An imaging sonar and its cradle, 1.2 kg together, pivot between two of these blocks under a vehicle's 5 mm deck. The pitch axis is 15 mm below the deck's underside. On each side the cradle's upright flange lies against the block; a shoulder screw with 9.5 mm of M5 thread forms the pivot, and an M5 clamp screw sits 30 mm aft of it in a curved slot. Screws from above hold the block to the deck. The user loosens the clamp before a dive to reset the angle. Sea water; 200 blocks a year.

This is a threaded block with one good face, so the cheapest route is flat bar, 25 x 15, sawn to 46 mm, drilled and tapped in a jig, tumbled and hard anodised. 6061 holds threads well enough for a clamp that is reset often.

The 15 mm thickness takes the whole M5 pivot thread, and the 46 x 25 side gives the cradle a broad face to rub and clamp against. Both M5 holes go right through, so they drain and the same block fits either side.

From the pivot, the block runs 8 mm forward and 38 aft, which leaves 8 mm of metal beyond the centre of each M5 hole. Two M4 threads, 9 deep, enter from the top at 8 and 22 mm aft. They stand between the M5 holes, so the drillings never meet. An M4 x 12 countersunk screw through the deck reaches 7 mm into them.

The part in FreeCAD (millimetres):

```python
"""Sonar cheek."""

import FreeCAD as App
import Part
from FreeCAD import Vector

DOWN = Vector(0, 0, -1)
PORT = Vector(0, -1, 0)
PITCH = {3: 0.5, 4: 0.7, 5: 0.8, 6: 1, 8: 1.25, 10: 1.5, 16: 2}
TAP_DRILL = {3: 2.5, 4: 3.3, 5: 4.2, 6: 5, 8: 6.8, 10: 8.5, 16: 14}
DRILL_POINT = 0.182  # length of a 140 degree point over its diameter

DECK_Z = 235
SONAR_Z = 220
SLOT_R = 30
CHEEK_T, CHEEK_FRONT, CHEEK_BACK, CHEEK_TOP, CHEEK_H = 15, -8, 38, DECK_Z - SONAR_Z, 25


def tapped(shape, m, spots, way, depth, through=False):
    """Cuts tapped holes, with the thread at the major diameter, and the drill's point if they are blind."""
    for spot in spots:
        shape = shape.cut(Part.makeCylinder(m / 2, depth, spot, way))
        if not through:
            r = TAP_DRILL[m] / 2
            drilled = depth + 3 * PITCH[m]
            shape = shape.cut(Part.makeCylinder(r, drilled, spot, way))
            shape = shape.cut(Part.makeCone(r, 0, DRILL_POINT * 2 * r, spot + way * drilled, way))
    return shape


part = Part.makeBox(
    CHEEK_BACK - CHEEK_FRONT, CHEEK_T, CHEEK_H,
    Vector(CHEEK_FRONT, -CHEEK_T / 2, CHEEK_TOP - CHEEK_H),
)
part = tapped(part, 5, [Vector(x, CHEEK_T / 2, 0) for x in (0, SLOT_R)], PORT, CHEEK_T, True)
part = tapped(part, 4, [Vector(x, 0, CHEEK_TOP) for x in (8, 22)], DOWN, 9)

result = part
Part.show(result)
```
